- Floor of a battery shuttle that runs under stored pallets: everything inside stands on it.
- Datum: mid-plan; heights from the ledge under the shuttle's wheels.
- Side plates stand on it, with outer faces 360 either side. End plates close the frame at 497 fore and aft.
- Interior floor: 14 below the ledge. Beams that it passes over lie 45 below. Lifting pads 12 thick go underneath.
- Two control plates: four supports each, on a 560 x 44 pattern, 408 fore and aft.
- Charging contact underneath: M6 at (-120, 390) and (-120, 450), with a 16 boss at (-120, 480).
- Antenna lead at (-55, -300). M12 x 1 floor sensors at (-180, 478) and (180, -478).
- Loads: 6 kN of chain pull from the lift drive, 74 above it; a forklift picks up all 260 kg by the pads.
- Indoors, dust and film scraps. 100 a year.

The space below decides how thick this plate can be. From 14 below the ledge, 8 of steel and 12 of pad reach 34, which leaves 11 over the beams. A 12 plate would leave only 7.

S235 plate, 720 x 994 x 8, also suits the fixings. The floor sensors get eight turns of M12 x 1 and the charging contact eight millimetres of M6, so the contact needs no nut inside and the sensors' nuts only lock them. It weighs about 45 kg, and that mass sits low in the shuttle.

It stays flat. The width brings its edges flush with the side plates' outer faces, and the chain's pull spreads through it into the whole frame.

The outline and holes are laser-cut. The eight holes for press-in standoffs are then drilled to 7.1, because they need a true bore, and the threads are tapped. The boss gets a 17 hole and the antenna lead a 9 one.

The model, in FreeCAD:

```python
"""Belly plate. Its underside lies at z = 0, which is 22 below the ledge."""

import FreeCAD as App
import Part
from FreeCAD import Vector

BOTH = (-1, 1)
STANDOFF_D = {3: 4.2, 5: 7.1}
LENGTH = 1000
SKIN = 3
BELLY_T = 8
FRAME_L = LENGTH - 2 * SKIN
SIDE_X = 350
SIDE_T = 10
SIDE_OUT = SIDE_X + SIDE_T
FLOOR_SENSOR = (180, 22)
GEAR_PLATE_Y = 408
GEAR_PLATE_HOLES = (560, 44)
CHARGE_AT = (-120, 420)
CHARGE_SCREW_Y = (-30, 30)
CHARGE_BOSS = (16, 14)
CHARGE_BOSS_Y = 60
ANTENNA_HOLE = 9
SHUTTLE_ANTENNA = (-55, -300)


def grid(x, y):
    return [(s * x / 2, t * y / 2) for s in BOTH for t in BOTH]


def holes(places, d, depth):
    return [Part.makeCylinder(d / 2, depth, Vector(x, y, 0)) for x, y in places]


def make_belly_plate():
    plate = Part.makeBox(2 * SIDE_OUT, FRAME_L, BELLY_T, Vector(-SIDE_OUT, -FRAME_L / 2, 0))
    cuts = holes([(x, s * GEAR_PLATE_Y + y) for s in BOTH for x, y in grid(*GEAR_PLATE_HOLES)], STANDOFF_D[5], BELLY_T)
    cuts += holes([(CHARGE_AT[0], CHARGE_AT[1] + y) for y in CHARGE_SCREW_Y], 6, BELLY_T)
    cuts += holes([(CHARGE_AT[0], CHARGE_AT[1] + CHARGE_BOSS_Y)], CHARGE_BOSS[0] + 1, BELLY_T)
    cuts += holes([SHUTTLE_ANTENNA], ANTENNA_HOLE, BELLY_T)
    cuts += holes([(s * FLOOR_SENSOR[0], s * (FLOOR_SENSOR[1] - LENGTH / 2)) for s in BOTH], 12, BELLY_T)
    return plate.cut(cuts)


result = make_belly_plate()
Part.show(result)
```
